- Job: beam and guide of a belt-driven linear axis, indoors and dry.
- Stroke 337 mm. A 90 mm carriage runs between two end plates that overlap the rail by 35 and 38 mm. Other strokes will be ordered.
- Four V-wheels, 23.89 mm across and 10.23 mm wide with 90° flanks, run along both sides. Their mid-plane is 10 mm below the top face; their axes are 39.7 mm apart across the rail. The ends of their screws pass 22.5 mm below the top face.
- A toothed belt 5 mm wide runs along the middle of the top face, its teeth reaching 2 mm below it. It returns 18 to 23.5 mm below the top face.
- The end plates are held by M5 slot nuts of the 20 series, 10 and 30 mm below the top face on one side. The customer's frame needs free slots of the same kind.
- Load: 5 kg on the carriage; up to 130 N of belt pull at an end.
- 200 a year.

Wheels, slot nuts and belt all ask for long, straight grooves, and the stroke will vary. Stock V-slot profile in 6063-T6, sawn to length, gives all of that with no other cut.

The length is 337 + 35 + 38 + 90 = 500 mm.

The section is 20 x 40 mm, standing upright. Its upper side slots, centred 10 mm below the top, have 90° mouths 9.2 mm wide for the wheels. The top slot's throat is 6.25 mm, so the 5 mm belt's teeth hang in it freely.

The return run needs a passage 18 to 23.5 mm down. The profile's hollow spans 13.9 to 26.1 mm, which leaves over 2 mm above and below the belt. A 20 x 20 profile has no such hollow.

The bottom slot, and the lower side slots between the end plates, remain for the frame. A 20 mm wide bracket centred on a lower side slot would reach up to 20 mm below the top face, and the wheels' screws would strike it. Whatever stands out more than 5 mm from the rail's sides must stay at least 23 mm below the top face wherever the carriage passes. The two 4.2 mm core holes are the tapping size for M5 and stay plain.

The part in CadQuery (millimetres):

```python
"""Rail. Its six slots take 20-series slot nuts and V-wheels.

Drawn from one end along +X, about the middle of its section: the top face lies at z = 20.
"""

import math
import cadquery as cq

RAIL_LENGTH = 500
MODULE = 20
RAIL_CORNER = 1.5
SLOT_MOUTH, SLOT_THROAT, SLOT_ROOM, SLOT_FLOOR = 9.2, 6.25, 11, 5.7
SLOT_LIP, SLOT_DEPTH = 1.8, 6.1
SLOT_LINE = 0.25  # depth of the vee along the middle of each slot's floor
RAIL_WEB = 1.5
CORE_HOLE = 4.2  # tapping size for M5


def slot_outline():
    """One V-slot, open toward +y, about the centre of its 20 mm module."""
    face = MODULE / 2
    half = [(SLOT_MOUTH / 2, face), (SLOT_THROAT / 2, face - (SLOT_MOUTH - SLOT_THROAT) / 2),
            (SLOT_THROAT / 2, face - SLOT_LIP), (SLOT_ROOM / 2, face - SLOT_LIP),
            (SLOT_ROOM / 2, face - SLOT_DEPTH + (SLOT_ROOM - SLOT_FLOOR) / 2), (SLOT_FLOOR / 2, face - SLOT_DEPTH),
            (SLOT_LINE, face - SLOT_DEPTH)]
    return [(-u, v) for u, v in half] + [(0, face - SLOT_DEPTH - SLOT_LINE)] + half[::-1]


def hollow_outline():
    core = MODULE - SLOT_DEPTH - SLOT_FLOOR / 2 - RAIL_WEB * math.sqrt(2)
    side, waist = MODULE / 2 - SLOT_LIP, (MODULE - SLOT_ROOM) / 2 - SLOT_LIP
    half = [(core - SLOT_DEPTH, SLOT_DEPTH), (core - waist, waist), (side, waist)]
    half += [(u, -v) for u, v in half[::-1]]
    return [(-u, v) for u, v in half] + half[::-1]


rail = cq.Workplane("YZ").rect(MODULE, 2 * MODULE).extrude(RAIL_LENGTH).edges("|X").fillet(RAIL_CORNER)

slot = cq.Workplane("YZ").polyline(slot_outline()).close().extrude(RAIL_LENGTH)
core_hole = cq.Workplane("YZ").circle(CORE_HOLE / 2).extrude(RAIL_LENGTH)
for end in (1, -1):
    centre = (0, 0, end * MODULE / 2)
    rail = rail.cut(core_hole.translate(centre))
    for turn in (90, 90 - end * 90, 270):
        rail = rail.cut(slot.rotate((0, 0, 0), (1, 0, 0), turn).translate(centre))

# The hollow through which the belt returns
rail = rail.cut(cq.Workplane("YZ").polyline(hollow_outline()).close().extrude(RAIL_LENGTH))

result = rail
```
